A paper towel arm swings at the side of our cart, and it needs a fixed bracket on the rear face of a leg. That face has two M4 threads, one 23 mm above and one 23 mm below the middle. Their screw heads are 3.1 mm high. The leg's outer edge is 10 mm outboard of the screws, and a side panel begins 30 mm inboard of them.

The arm ends in an upright square tube, 10 x 10 and 62 mm long, that turns on an M6 bolt 4 mm inboard of the screws' line. A 1.6 mm washer goes at each end of the tube, and above the upper one a disc spring that is 0.9 mm high when tightened. The spring brakes the arm with 600 N, and the bolt takes that force. The tube must turn past the screw heads.

Someone tearing off a sheet may pull 20 N at 320 mm from the bolt. Rain, 10,000 a year.

The arm's tube has to be held at both ends, so the bracket is a U: a back on the leg and two lugs. The lugs are 66.1 mm apart inside, which is the tube's 62, two washers of 1.6 and the spring's 0.9. When the bolt has drawn the lugs up to that gap, the spring is at its height, and the lock nut keeps the setting.

The bolt holes are 14 mm from the bracket's leg side. The back takes 2 mm, the screw heads 3.1 and the turning tube's corner 7.1, together 12.2, so the tube passes with 1.8 to spare.

A tug of 20 N makes 6.4 N·m, or about 100 N at each lug, in the plane of the sheet. S235 of 2 mm takes that easily. The bracket is 32 mm wide, inside the 40 between panel and leg edge.

It is pierced, blanked and folded twice, then tumbled and powder coated. The lugs' free corners are rounded to 8 mm, as hands pass there.

The part in OpenSCAD (millimetres):

```openscad
/* Towel support. The origin is on the leg side of the back, 10 mm inboard of the screws and midway between them in height.
x points outboard, y away from the leg, z up. TOWEL_X and SUPPORT_X are measured from the middle of the cart. */

$fn = 96;

PLATE_T = 2;
WASHER = 1.6;
TOWEL_X = 356; // the hinge behind the leg
TOWEL_OFFSET = 14;
KNUCKLE_L = 62;
DISC_FITTED = 0.9;
SUPPORT_X = 350;
SUPPORT_W = 32;
SUPPORT_D = 22;
SUPPORT_SCREW_X = 10;
SUPPORT_PITCH = 46;
SUPPORT_H = KNUCKLE_L + DISC_FITTED + 2 * (WASHER + PLATE_T);
CLEAR_4 = 4.5;
CLEAR_6 = 6.6;
SIDES = [-1, 1];
CORNER_R = 8;

SUPPORT_HOLES = [for (s = SIDES) [SUPPORT_SCREW_X, s * SUPPORT_PITCH / 2]];

low = -KNUCKLE_L / 2 - WASHER - PLATE_T;
eps = 0.01;

// side view of the bent plate, filled, with radius r at the bends
module side(r, width) {
    bend = 2 * PLATE_T;
    translate([-width / 2, 0, 0])
        rotate([90, 0, 90])
            linear_extrude(width)
                hull()
                    for (z = [low + bend, low + SUPPORT_H - bend])
                        translate([bend, z]) {
                            circle(r);
                            translate([0, -r])
                                square([SUPPORT_D - bend + eps, 2 * r]);
                        }
}

// the space between the flanges, with the inner radius of the bends
module inside() {
    side(PLATE_T, SUPPORT_W + 4 * eps);
}

// top view, with the free corners of the flanges rounded
module outline() {
    hull() {
        translate([-SUPPORT_W / 2, -eps])
            square([SUPPORT_W, PLATE_T]);
        for (s = SIDES)
            translate([s * (SUPPORT_W / 2 - CORNER_R), SUPPORT_D - CORNER_R])
                circle(CORNER_R);
    }
}

module screw_holes() {
    for (p = SUPPORT_HOLES)
        translate([p[0], -eps, p[1]])
            rotate([-90, 0, 0])
                cylinder(d = CLEAR_4, h = PLATE_T + 2 * eps);
}

module hinge_holes() {
    translate([TOWEL_X - SUPPORT_X, TOWEL_OFFSET, low - eps])
        cylinder(d = CLEAR_6, h = SUPPORT_H + 2 * eps);
}

module support() {
    difference() {
        intersection() {
            side(2 * PLATE_T, SUPPORT_W + 2 * eps);
            translate([0, 0, low - eps])
                linear_extrude(SUPPORT_H + 2 * eps)
                    outline();
        }
        inside();
        screw_holes();
        hinge_holes();
    }
}

support();
```
